- Encloses the gears and motor in the head of a wafer robot, so that wear dust and grease stay away from the wafers, which hang lower down behind it. Needed: 24 a year.
- Datum: the rear lower edge of the head; x forward, z up.
- Base plate: 250 long, 180 wide, z 0 to 12. It closes the bottom.
- Two upright plates, 180 wide, at x 0 to 15 and 160 to 175, with their tops at z 152 and upper corners chamfered by 3. The rear one closes the back.
- Gears reach forward to x 203; the front is open.
- At carrying height the head passes under a fire nozzle, whose lowest edge is at x 236, z 205.5. The lift can overrun upward by 5.
- It must come off upward for service.
- No load but its own weight, at up to 450 mm/s.
- Air with traces of acid vapour; no flaking surface is allowed near the wafers.

The head already has a floor and a back, so this cover needs only a top, two sides and a front.

- **One sheet:** the sides are folded down from the top, and so is the front. No weld is needed.
- **Front flap:** 179.4 wide between sides 180 apart, so it shuts with 0.3 on each side. The sheet is relieved at both upper corners to let the bends meet.
- **Thickness 1.5:** enough for a cover that bears no load. The top comes to z 153.5 and passes 52 under the fire nozzle, or 47 if the lift overruns by 5 there.
- **Fit:** the inside follows the plates' width of 180, and their chamfers leave room for the bends.
- **Fixing:** two M4 screws through the top, one into each plate; then it lifts straight off.
- **Material and process:** passivated 304 has no paint that could flake near the wafers. For 24 a year, laser and folding machine need no tooling.

The part in CadQuery (millimetres):

```python
"""Head cover. Its end is folded down from the top, and shuts between the sides.

Drawn at its place in the machine: the brief's datum, the rear lower edge of the head, lies at x -430, z 1620.
"""

import cadquery as cq

CLEARANCE = {2.9: 3.4, 3: 3.4, 4: 4.5, 5: 5.5, 6: 6.6, 8: 9, 10: 11}


def span(middle, size):
    return middle - size / 2, middle + size / 2


def mid(ends):
    return (ends[0] + ends[1]) / 2


STEEL = 1.5
MAST_TOP = 1620
HEAD_X, HEAD_W, HEAD_PLATE_Z = (-430, -180), 180, (MAST_TOP + 12, 1772)
REAR_PLATE_X, GEAR_PLATE_X = (HEAD_X[0], HEAD_X[0] + 15), (-270, -255)
SCREW_D, SCREW_LENGTH = 4, 8


def block(x, y, z):
    return cq.Workplane("XY", origin=(x[0], y[0], z[0])).box(
        x[1] - x[0], y[1] - y[0], z[1] - z[0], centered=False
    )


top, end = HEAD_PLATE_Z[1] + STEEL, HEAD_X[1] + STEEL  # outer faces
relief_x, relief_z = end - 3.5 * STEEL, top - 2.5 * STEEL

# Top and sides
inside = (
    block((HEAD_X[0], end), span(0, HEAD_W), (MAST_TOP, top - STEEL))
    .edges("|X and >Z")
    .fillet(STEEL)
)
cover = (
    block((HEAD_X[0], end), span(0, HEAD_W + 2 * STEEL), (MAST_TOP, top))
    .edges("|X and >Z")
    .fillet(2 * STEEL)
    .cut(inside)
)

# Corner reliefs, and the bend between them
cover = cover.cut(
    block((relief_x, end + STEEL), span(0, HEAD_W + 4 * STEEL), (relief_z, top + STEEL))
)
bend_y = span(0, HEAD_W - 4 * STEEL)
bend_inside = (
    block((relief_x, end - STEEL), bend_y, (relief_z, top - STEEL))
    .edges("|Y and >X and >Z")
    .fillet(STEEL)
)
bend = (
    block((relief_x, end), bend_y, (relief_z, top))
    .edges("|Y and >X and >Z")
    .fillet(2 * STEEL)
    .cut(bend_inside)
)

# End, shutting between the sides
flap = block((end - STEEL, end), span(0, HEAD_W - 0.6), (MAST_TOP, relief_z))
cover = cover.union(bend).union(flap)

# Clearance holes
result = (
    cover.faces(">Z")
    .workplane(origin=(0, 0, top))
    .pushPoints([(mid(x), 0) for x in (REAR_PLATE_X, GEAR_PLATE_X)])
    .hole(CLEARANCE[SCREW_D], SCREW_LENGTH)
)
```
